The deck is the middle layer of a slim servo and carries motor, gears and output; the maker needs 10,000 a year. Heights run from the ledge on which the cover sits, y from the middle.

At y −7.22 a 7 mm motor comes from below. Its face is at −1.7, its nose is 2.8 × 0.8 mm, and its 2.28 mm pinion ends at +0.9. A 6.64 mm wheel on the post at y −3.15 meshes there between +0.4 and +0.85. Over the pinion, on its axis, stands a 3.8 mm post. Posts at y −3.15 and 1.10 are 6.8 mm long. All are 1 mm thick and end at +5.6. Their gears rest at +3.0, +0.3 and +1.1. The one at +3.0 has a bell-shaped wheel with a 3.9 mm bore, which hangs round the post's footing down to +1.1.

At y 5.75 sit a 3 × 7 × 2 mm bearing, top at −0.9 and loaded with 80 N, and a 7 × 2.1 mm potentiometer below it. The potentiometer's terminal block is 6.1 mm wide and reaches 4 mm from the axis towards the motor; its three wires loop on to y −2.8, and up to −2.1. The shaft's 60-degree lug, radius 2.8 and reaching down to −0.75, must stop 90 degrees either side of +y. The shaft's hub is 3.6 mm thick there. The cover's recess is 7.1 × 22.6 mm. The case is 8 × 23.5 mm outside. Four M1 screws, at 6.2 × 21.7 mm, pass from the cover through the deck into the lower case, whose opening is 7.1 mm wide and is located by the deck.

Every shaft centre meets in this piece, so it is milled from 6061-T6 with the post sockets, stop track and register cut from the gear side. The bores for motor, bearing and potentiometer follow from below.

The post over the motor needs a footing where the pinion turns. A 3.6 mm boss bridges it, hollow below and cut away towards the wheel up to +1.2, which leaves 0.6 mm under the socket. A pedestal at y 1.10 lifts the other gear to +1.1.

The motor is centred by its nose in a 2.81 mm seat. Its can has a 7.06 mm bore, which leaves room for adhesive and a wall of 0.47 mm. The bearing is pressed into 6.99 mm against a shoulder, and the potentiometer follows in the same line.

The stop track spans 240 degrees: twice 90 for the travel and 60 for the lug. The register is 7.07 mm wide, so the cover has 0.03 mm of play.

The part in build123d (millimetres):

```python
"""Gear deck."""

from collections import namedtuple
from build123d import *

Teeth = namedtuple("Teeth", "module count shift tip thinning")
SMALL_PINION = Teeth(0.2, 9, 0.25, 2.28, 0.01)
SMALL_WHEEL = Teeth(0.2, 32, -0.4, 6.64, 0.02)
THIRD_PINION = Teeth(0.25, 9, 0.2, 2.85, 0.01)
FOURTH_WHEEL = Teeth(0.25, 25, -0.2, 6.6, 0.01)
FOURTH_PINION = Teeth(0.3, 9, 0.25, 3.45, 0.01)
OUTPUT_GEAR = Teeth(0.3, 22, -0.25, 7, 0.005)


def centres(pinion, wheel):
    return pinion.module * ((pinion.count + wheel.count) / 2 + pinion.shift + wheel.shift)


OUTPUT_Y = 5.75
POST_C_Y = OUTPUT_Y - centres(FOURTH_PINION, OUTPUT_GEAR)
POST_B_Y = POST_C_Y - centres(THIRD_PINION, FOURTH_WHEEL)
POST_A_Y = POST_B_Y - centres(SMALL_PINION, SMALL_WHEEL)
CASE_W, CASE_L, CORNER_R = 8, 23.5, 1
INSIDE_W = 7.1
LOWER_H = 5.2
DECK_H = 5
MOTOR_OUT = 5
SEAM_Z = MOTOR_OUT + LOWER_H
LEDGE_Z = SEAM_Z + DECK_H
REGISTER_H, REGISTER_R, REGISTER_PLAY = 0.3, 0.55, 0.03
MOUTH, LEAD_IN = 0.15, 0.1  # lead-ins of the large bores, and of the posts' sockets; the walls leave no more
SCREW_PITCH_X, SCREW_PITCH_Y, SCREW_HOLE = 6.2, 21.7, 1.1
CORNERS = [(1, 1), (-1, 1), (-1, -1), (1, -1)]
SCREWS = [(x * SCREW_PITCH_X / 2, y * SCREW_PITCH_Y / 2) for x, y in CORNERS]
POST_TOP = 5.6
SHORT_POST, LONG_POST = 3.8, 6.8  # needle rollers at their longest
SOCKET_D = 1.005
END_PLAY = 0.1
LIGHT_PRESS = 0.01
BOND = 0.03
BRIDGE_D, BRIDGE_UNDER, BRIDGE_TOP, BRIDGE_BACK = 3.6, 1.2, 3, 0.6  # carries post A over the motor pinion
PEDESTAL_W, PEDESTAL_D, PEDESTAL_TOP = 3, 1.6, 1.1  # under the fourth gear, and wide the way that its teeth push
Bearing = namedtuple("Bearing", "bore outside width wall ball")
LOWER_BEARING = Bearing(3, 7, 2, 0.45, 1.3)
HUB_FROM = -0.9
SHAFT_FOOT = HUB_FROM - LOWER_BEARING.width
STOP_AT = 90
STOP_ANGLE = 60
TRACK_D, TRACK_HUB_D, TRACK_CORNER = 6.1, 3.85, 0.55
SCALLOP_D = SCREW_HOLE + 2 * REGISTER_H
DECK_SOCKETS = [(POST_A_Y, BRIDGE_TOP, POST_TOP - SHORT_POST), (POST_B_Y, REGISTER_H, POST_TOP - LONG_POST), (POST_C_Y, PEDESTAL_TOP, POST_TOP - LONG_POST)]  # y, mouth, floor
POCKET_W, POCKET_R, POCKET_FROM, POCKET_STEP, POCKET_TOP = 6.2, 1.6, -3.1, 1.6, -1.9
PINION_ROOM_D, NOSE_SEAT_D, NOSE_SEAT_TO, MOTOR_BORE_D = 2.6, 2.81, -0.5, 7.06  # the motor is centred by its nose, and bonded by its can
RIB_H, RIB_FROM, RIB_TO, RIB_PLAY = 0.5, -1.4, 2.5, 0.06  # locate the lower case
MOTOR_L = 13.5
MOTOR_SEAT = MOTOR_L - LEDGE_Z
POT_D = 7
BOTTOM = (Align.CENTER, Align.CENTER, Align.MIN)


def level(z):
    return Plane.XY.offset(z)


def from_below(y, z):
    """The mouth of a hole on the centre line that runs upward."""
    return Location((0, y, z), (180, 0, 0))


def sector(radius, angle, middle):
    """A slice of a disc about the direction middle."""
    with BuildSketch() as slice_:
        with BuildLine():
            arc = CenterArc((0, 0), radius, middle - angle / 2, angle)
            Polyline(arc @ 1, (0, 0), arc @ 0)
        make_face()
    return slice_.sketch


def rounded_strip(width, start, end, radius):
    """A rectangle along the centre line, with round corners."""
    with BuildSketch() as strip:
        with Locations((0, (start + end) / 2)):
            RectangleRounded(width, end - start, radius)
    return strip.sketch


def register_outline(play=0):
    """The deck's raised register; without play, its recess in the cover."""
    with BuildSketch() as outline:
        RectangleRounded(INSIDE_W - play, CASE_L - CASE_W + INSIDE_W - play, REGISTER_R)
    return outline.sketch


def track_outline():
    """The room in which the stop lug swings, round the output's hub."""
    with BuildSketch() as outline:
        add(sector(TRACK_D / 2, 2 * STOP_AT + STOP_ANGLE, 90))
        fillet(outline.vertices().sort_by_distance((0, 0))[1:], TRACK_CORNER)
        Circle(TRACK_HUB_D / 2)
    return Pos(0, OUTPUT_Y) * outline.sketch


def pedestal_outline():
    with BuildSketch() as outline:
        with Locations((0, POST_C_Y)):
            SlotOverall(PEDESTAL_W, PEDESTAL_D)
    return outline.sketch


with BuildPart() as deck:
    with BuildSketch():
        RectangleRounded(CASE_W, CASE_L, CORNER_R)
    extrude(amount=-DECK_H)
    # The register; the screw holes' countersinks scallop its corners
    extrude(register_outline(REGISTER_PLAY), amount=REGISTER_H)
    with Locations(*[(x, y, REGISTER_H) for x, y in SCREWS]):
        CounterSinkHole(SCREW_HOLE / 2, SCALLOP_D / 2, REGISTER_H + DECK_H, 90)
    # The bridge, undercut for the first wheel, the fourth gear's pedestal, and the posts' sockets
    with Locations((0, POST_A_Y)):
        Cylinder(BRIDGE_D / 2, BRIDGE_TOP, align=BOTTOM)
    with Locations((0, POST_A_Y + BRIDGE_BACK, REGISTER_H)):
        Box(BRIDGE_D, BRIDGE_D, BRIDGE_UNDER - REGISTER_H, align=(Align.CENTER, Align.MIN, Align.MIN), mode=Mode.SUBTRACT)
    extrude(pedestal_outline(), amount=PEDESTAL_TOP)
    for y, mouth, floor in DECK_SOCKETS:
        with Locations((0, y, mouth)):
            CounterSinkHole(SOCKET_D / 2, SOCKET_D / 2 + LEAD_IN, mouth - floor, 90)
    # The stop's track; under it one bore takes the lower bearing and the potentiometer
    extrude(level(REGISTER_H) * track_outline(), amount=HUB_FROM - REGISTER_H, mode=Mode.SUBTRACT)
    with Locations(from_below(OUTPUT_Y, -DECK_H)):
        Hole(TRACK_D / 2, DECK_H + HUB_FROM + END_PLAY)
        Hole((LOWER_BEARING.outside - LIGHT_PRESS) / 2, DECK_H + HUB_FROM)
        CounterSinkHole((POT_D + BOND) / 2, (POT_D + BOND) / 2 + MOUTH, DECK_H + SHAFT_FOOT, 90)
    # The motor's bore, the ribs, and the pocket that keys the potentiometer and takes its wires
    with Locations(from_below(POST_A_Y, -DECK_H)):
        Hole(PINION_ROOM_D / 2, DECK_H + BRIDGE_UNDER)
        Hole(NOSE_SEAT_D / 2, DECK_H + NOSE_SEAT_TO)
        CounterSinkHole(MOTOR_BORE_D / 2, MOTOR_BORE_D / 2 + MOUTH, DECK_H + MOTOR_SEAT, 90)
    with Locations((0, (RIB_FROM + RIB_TO) / 2, -DECK_H - RIB_H)):
        Box(INSIDE_W - RIB_PLAY, RIB_TO - RIB_FROM, RIB_H, align=BOTTOM)
    extrude(level(SHAFT_FOOT) * rounded_strip(POCKET_W, POCKET_FROM, OUTPUT_Y + POCKET_R, POCKET_R), amount=-DECK_H, mode=Mode.SUBTRACT)
    extrude(level(POCKET_TOP) * rounded_strip(POCKET_W, POCKET_FROM, POCKET_STEP, POCKET_R), amount=-DECK_H, mode=Mode.SUBTRACT)

result = deck.part
```
